The stator of a small brushless motor is a 15 mm stack of identical sheets, and this is the sheet. At 5,000 motors a year and 30 sheets in each, we need 150,000. Everything is centred on the motor axis. An eight-pole magnet rotor, 40 mm across, spins inside with 0.5 mm of air gap and about 0.75 T in it, at up to 2,700 rpm.

Twelve coils, each 26 turns of 0.63 mm wire, are wound in place by a needle that needs a 1.8 mm lane. Outside is a 72 mm bore in an aluminium housing that may reach 80 °C, with a groove 2.9 mm wide, reaching 37.5 mm from the axis, 20 degrees from the bottom, to the right as seen from the sensors' end. The stack must resist 0.4 Nm, at twice the rated current, and keep its angle to the three Hall sensors. Each is in line with a slot: seen from the same end, one is 15 degrees to the left of the top, the others 15 and 45 degrees to the right.

Twelve coils mean twelve teeth, and the air gap makes the bore 41 mm. Each tooth gathers the field of 41π / 12 = 10.7 mm of bore. At 0.75 T, a 5 mm tooth then carries about 1.6 T, near the useful limit of this steel. The ring behind the slots is at least 3.4 mm wide. When two poles meet at a slot, two thirds of a tooth's flux takes the short way behind it, which needs 2/3 × 5 = 3.3 mm, so the ring is just wide enough.

Slot openings of 2.4 mm let the needle in, and the tooth tips widen towards the bore to hold the coils.

The outside is 72.09 mm, to be shrunk into the warmed housing. At 80 °C the aluminium has taken back about half of that grip, so a 2.6 mm tab in the groove carries the torque and fixes the angle. Sheets of 0.5 mm are stamped in a progressive die.

CAD program (CadQuery, mm):

```python
"""Stator lamination, seen from the Hall sensors' end: +Y is up, and the motor axis is Z."""

import math
import cadquery as cq

STATOR_D = 72
STATOR_BORE = 41
STATOR_PRESS = 0.09
LAMINATION_THICK = 0.5
SLOTS = 12
TOOTH_WIDTH, SHOE_R, TOOTH_START, YOKE_START, SLOT_OPENING, SLOT_CORNER = 5, 21.7, 22.5, 31.5, 2.4, 0.5
STACK_TAB = (2.6, 37.2)
TAB_TURN = 20  # from the bottom (-Y) towards +X, where the housing's wall is thick


def polar(r, angle):
    return r * math.cos(math.radians(angle)), r * math.sin(math.radians(angle))


def turned_by(point, angle):
    c, s = polar(1, angle)
    return point[0] * c - point[1] * s, point[0] * s + point[1] * c


HALF_SLOT = 180 / SLOTS


def in_slot(along, beside):
    """A point given along and beside a tooth, for the slot that lies on x."""
    return turned_by((along, beside), -HALF_SLOT)


def both_sides(points):
    return points + [(x, -y) for x, y in points[::-1] if abs(y) > 1e-6]


def slot_points():
    """One slot of the lamination, lying on x and open to the bore."""
    back = YOKE_START / math.cos(math.radians(HALF_SLOT))
    return both_sides([
        (STATOR_BORE / 2 - 1.5, -SLOT_OPENING / 2),
        (SHOE_R, -SLOT_OPENING / 2),
        in_slot(TOOTH_START, TOOTH_WIDTH / 2),
        in_slot(YOKE_START, TOOTH_WIDTH / 2),
        (back, 0),
    ])


# the corners beside the teeth are rounded, those at the opening and the back are not
slot = (
    cq.Workplane("XY")
    .polyline(slot_points())
    .close()
    .extrude(LAMINATION_THICK)
    .edges("|Z")
    .filter(lambda e: abs(e.Center().y) > SLOT_OPENING)
    .fillet(SLOT_CORNER)
)

tab = (
    cq.Workplane("XY")
    .box(2, STACK_TAB[0], LAMINATION_THICK, centered=(True, True, False))
    .edges("|Z")
    .fillet(SLOT_CORNER)
    .translate((STACK_TAB[1] - 1, 0, 0))
    .rotate((0, 0, 0), (0, 0, 1), TAB_TURN - 90)
)

lamination = (
    cq.Workplane("XY")
    .circle((STATOR_D + STATOR_PRESS) / 2)
    .circle(STATOR_BORE / 2)
    .extrude(LAMINATION_THICK)
)
for i in range(SLOTS):
    lamination = lamination.cut(slot.rotate((0, 0, 0), (0, 0, 1), HALF_SLOT + i * 360 / SLOTS))

result = lamination.union(tab)
```
